A wafer shuttle's carriage has to tell two optical sensors when it reaches each end of its 208 mm stroke. Design the flag that breaks their beams.

Take the carriage's top face and rear edge as datums. The top has a pocket 6.2 mm wide and 1 mm deep, open at the rear edge, with M2 threads 2.5 and 8.5 mm in from that edge. The pocket runs 14 mm in from the edge, and the corners of its closed end have a 3 mm radius. The sensors' slots lie in line with the travel, 2.5 mm behind the edge. Each slot is 3 mm wide, and each sensor is 4 mm long in the direction of travel. The slot is open from 10.4 mm to 13.2 mm below the top face. On the way down the flag also passes through a 3.2 mm wide slot in a fixed cover, on the same line.

There is no load but its own weight. It runs in a clean room, and we need 100 a year.

This is a light blade that must hang in a narrow slot without touching it. An angle laser-cut from 1 mm 5052-H32 and folded once, with a 1 mm inside radius, is enough.

The sheet fills the pocket's depth, so the flag ends flush with the carriage. At 5.5 mm wide it fits the pocket with 0.35 mm each side and cannot turn far as its screws are tightened. It can also cover the sensor's full 4 mm length.

The hanging leg reaches 12.5 mm below the top face. That puts it 2.1 mm into the sensor's slot and 0.7 mm above the slot's floor. Sideways it has 1 mm of air in the sensor and 1.1 mm in the cover.

Two 2.4 mm holes take the M2 screws. The nearer one starts 2.3 mm from the bend, so folding does not pull it out of round.

The part in FreeCAD (millimetres):

```python
"""Flag.

The origin is on the pocket's centre line, 2.5 mm behind the carriage's rear edge
and 0.5 mm below its top face; y points to the rear and z up.
"""

import FreeCAD as App
import Part
from FreeCAD import Vector
import math


def grid(xs, ys):
    return [(x, y) for x in xs for y in ys]


CLEAR = {2: 2.4, 2.5: 2.9, 3: 3.4, 4: 4.5}
SHEET = 1
BEND_R = 1
FLAG_W = 5.5
FLAG_L = 14
FLAG_DROP = 12
FLAG_SCREWS = grid([0], (-5, -11))


def strip(length, drop, x):
    """The section of a folded sheet, its middle line cornered at y = z = 0."""
    t = SHEET / 2
    c = -(BEND_R + t)  # centre of the bend, in y and z
    outer = c + (BEND_R + SHEET) * math.sqrt(0.5)
    inner = c + BEND_R * math.sqrt(0.5)

    def line(a, b):
        return Part.LineSegment(Vector(x, *a), Vector(x, *b)).toShape()

    def arc(a, m, b):
        return Part.Arc(Vector(x, *a), Vector(x, *m), Vector(x, *b)).toShape()

    return Part.Face(Part.Wire([
        line((-length, t), (c, t)),
        arc((c, t), (outer, outer), (t, c)),
        line((t, c), (t, -drop)),
        line((t, -drop), (-t, -drop)),
        line((-t, -drop), (-t, c)),
        arc((-t, c), (inner, inner), (c, -t)),
        line((c, -t), (-length, -t)),
        line((-length, -t), (-length, t)),
    ]))


flag = strip(FLAG_L, FLAG_DROP, -FLAG_W / 2).extrude(Vector(FLAG_W, 0, 0))
for x, y in FLAG_SCREWS:
    flag = flag.cut(Part.makeCylinder(CLEAR[2] / 2, 2 * SHEET, Vector(x, y, -SHEET)))

result = flag
Part.show(result)
```
